Underneath a robot vacuum cleaner is a battery bay that a repair workshop opens with one screwdriver. Design its cover. Datum: centre of the bay's opening, level with the belly; x across, y along, z up into the robot.

The opening is 77 × 39 mm. At each end a seat 12.4 wide runs out to x ±49.7, with its face at z 2.7, and has a boss for a 2.2 mm screw at x ±45, y 0 (head 4.2 × 1.8). The lithium pack, 68 × 37 mm and 205 g, is centred at x −3.7. Its underside must sit at z 3.0, held against foam above.

Allow 60 N from the pack when the robot is put down hard. Door sills slide along the belly. The material next to the cells must not carry a flame. 100,000 a year.

Next to lithium cells I use flame-retardant PC-ABS. The cover is a flat plate, 76.4 × 38.4 mm, with about 0.3 mm of room all round. It lies 0.2 mm inside the belly, so a sill does not catch its edge. Two tabs reach to x ±49 and bear on the seats.

It is 2.5 mm thick. The pack bears on three ribs 22 mm apart. With 20 N on each, the middle sees (30 × 45 − 20 × 22) / (38.4 × 2.5² / 6) = 23 MPa, and the tabs' roots, 6.8 mm from the screws, about 18 MPa. Both are well below yield.

The ribs are 0.3 mm high, which puts the pack at z 3.0. The screw heads are sunk by 0.9 mm, which leaves 1.6 mm of plastic under them. They stand 0.7 mm below the belly; sinking them fully would leave too little to clamp. The gate is on a tab's end, where the seat has 0.7 mm to spare.

The model, in CadQuery:

```python
"""Battery cover, drawn where it lies in the robot: the brief's datum is at x -14, y -86.2, z 11, with the axes the same way."""

import math
import cadquery as cq

BIG = (2.9, 9.5)
SMALL = (2.2, 6.5)
COVER_SINK = 0.9
CLEAR = {BIG: 3.2, SMALL: 2.5}
BASE_Z, FLOOR_Z = 11, 14  # underside and top of the chassis floor
BAY_X0 = -52
BAY_X1 = 24
BAY_Y0 = -105.2
BAY_Y1 = -67.2
BAY_X = (BAY_X0 + BAY_X1) / 2
BAY_Y = (BAY_Y0 + BAY_Y1) / 2
BAY_TAB = 11
BAY_SCREWS = [(BAY_X0 - 7, BAY_Y), (BAY_X1 + 7, BAY_Y)]
PACK_X = -17.7


def plate(length, width, z0, z1, r):
    """A plate centred on the bay, with rounded corners."""
    return (
        cq.Workplane("XY", origin=(BAY_X, BAY_Y, z0))
        .rect(length, width)
        .extrude(z1 - z0)
        .edges("|Z")
        .fillet(r)
    )


top = FLOOR_Z - 0.3
seat = BASE_Z + 0.2 + COVER_SINK

cover = plate(BAY_X1 - BAY_X0 + 0.4, BAY_Y1 - BAY_Y0 + 0.4, BASE_Z + 0.2, top, 1.6)
cover = cover.union(plate(BAY_X1 - BAY_X0 + 2 * BAY_TAB, 11.8, BASE_Z + 0.2, top, 2))

ribs = (
    cq.Workplane("XY", origin=(0, 0, top))
    .pushPoints([(PACK_X + s * 22, BAY_Y) for s in (-1, 0, 1)])
    .rect(1.4, 32)
    .extrude(FLOOR_Z - top)
)
cover = cover.union(ribs)

screw_holes = (
    cq.Workplane("XY", origin=(0, 0, BASE_Z))
    .pushPoints(BAY_SCREWS)
    .circle(CLEAR[SMALL] / 2)
    .extrude(top - BASE_Z)
)
# head recesses, 4.7 across at the seat and opening by 2 degrees towards the underside
head_recesses = (
    cq.Workplane("XY", origin=(0, 0, BASE_Z))
    .pushPoints(BAY_SCREWS)
    .circle(4.7 / 2 + (seat - BASE_Z) * math.tan(math.radians(2)))
    .extrude(seat - BASE_Z, taper=2)
)
cover = cover.cut(screw_holes).cut(head_recesses)

result = cover
```
